A 250 g glider carries its flight electronics in a small pod that is open underneath. This part closes the pod and holds the circuit board up in its place. Datum: the middle of the pod's front edge, on the closed pod's outer underside; x across, y aft, z up into the pod, in mm.
- Pod: 40 wide and 73 long outside, with 1.2 mm walls. Its rim is at z 1.5.
- Circuit board: its underside is at z 4. It has 2.4 mm holes at x ±14.5, y 6 and 52.
- Above the board the pod has a boss over each hole, with a 1.7 mm pilot hole for thread-forming screws.
- The battery must be able to stay connected while the lid is off.
- The glider comes down on its tail tips and then on this pod, on tarmac or grass. The board must not rattle.
- Three a year, as light as is sensible.

Since the pod's bosses stand right above the board's holes, one screw can hold both lid and board. Two do so, at diagonally opposite corners: each passes through lid and board into a boss, and clamps the three together.

For that the lid needs a spacer under those two holes. I give it two round posts, 5.2 mm across, which rise to z 4 and so meet the board 2.5 mm above the inside of the lid. That gap also keeps soldered pins off the plate. The holes are 2.4 mm, to match the board's.

The plate is 1.5 mm thick, which brings it exactly to the rim, and it has the pod's full 40 x 73 mm outline, so the walls rest on it. Landings wear the screw heads and the plate, and not the board.

Plate and posts are printed in one piece in PA12, which is tough enough for knocks and needs no tooling.

The other two corners have no post and no hole in the lid. With lid screws at all four, nothing else would hold the board, and with the lid off and the battery connected it would hang loose and live on its leads. So two 2.2 x 6.5 mm screws of its own fix the board to the pod's bosses there, and stay in when the lid comes off. Their 1.8 mm high heads fit in the 2.5 mm gap.

The part in build123d (millimetres):

```python
"""Pod lid."""

from build123d import *

CUT = Mode.SUBTRACT
SIDES = (-1, 1)  # starboard, port
Z = Vector(0, 0, 1)
POD = (40, 73, 29)
LID_T = 1.5
POD_FLOOR = -14
BOARD_Y = 29
BOARD_Z = -10
BOARD_HOLES = [(s * 14.5, k * 23) for k in SIDES for s in SIDES]


def at(origin, z=Z, x=None):
    return Plane(origin, x_dir=x, z_dir=z).location


def block(x0, x1, y0, y1, z0, z1, mode=Mode.ADD):
    with Locations(((x0 + x1) / 2, (y0 + y1) / 2, (z0 + z1) / 2)):
        Box(abs(x1 - x0), abs(y1 - y0), abs(z1 - z0), mode=mode)


def peg(d, start, way, length, mode=Mode.ADD):
    with Locations(at(start, way)):
        Cylinder(d / 2, length, align=(Align.CENTER, Align.CENTER, Align.MIN), mode=mode)


POD_SCREWS = [(x, BOARD_Y + y) for x, y in BOARD_HOLES[1:3]]  # two opposite corners; at the others the board has screws of its own

with BuildPart() as part:
    block(-POD[0] / 2, POD[0] / 2, 0, POD[1], 0, LID_T)
    for x, y in POD_SCREWS:
        peg(5.2, (x, y, 0), Z, BOARD_Z - POD_FLOOR)
        peg(2.4, (x, y, 0), Z, 5, CUT)

result = part.part
```
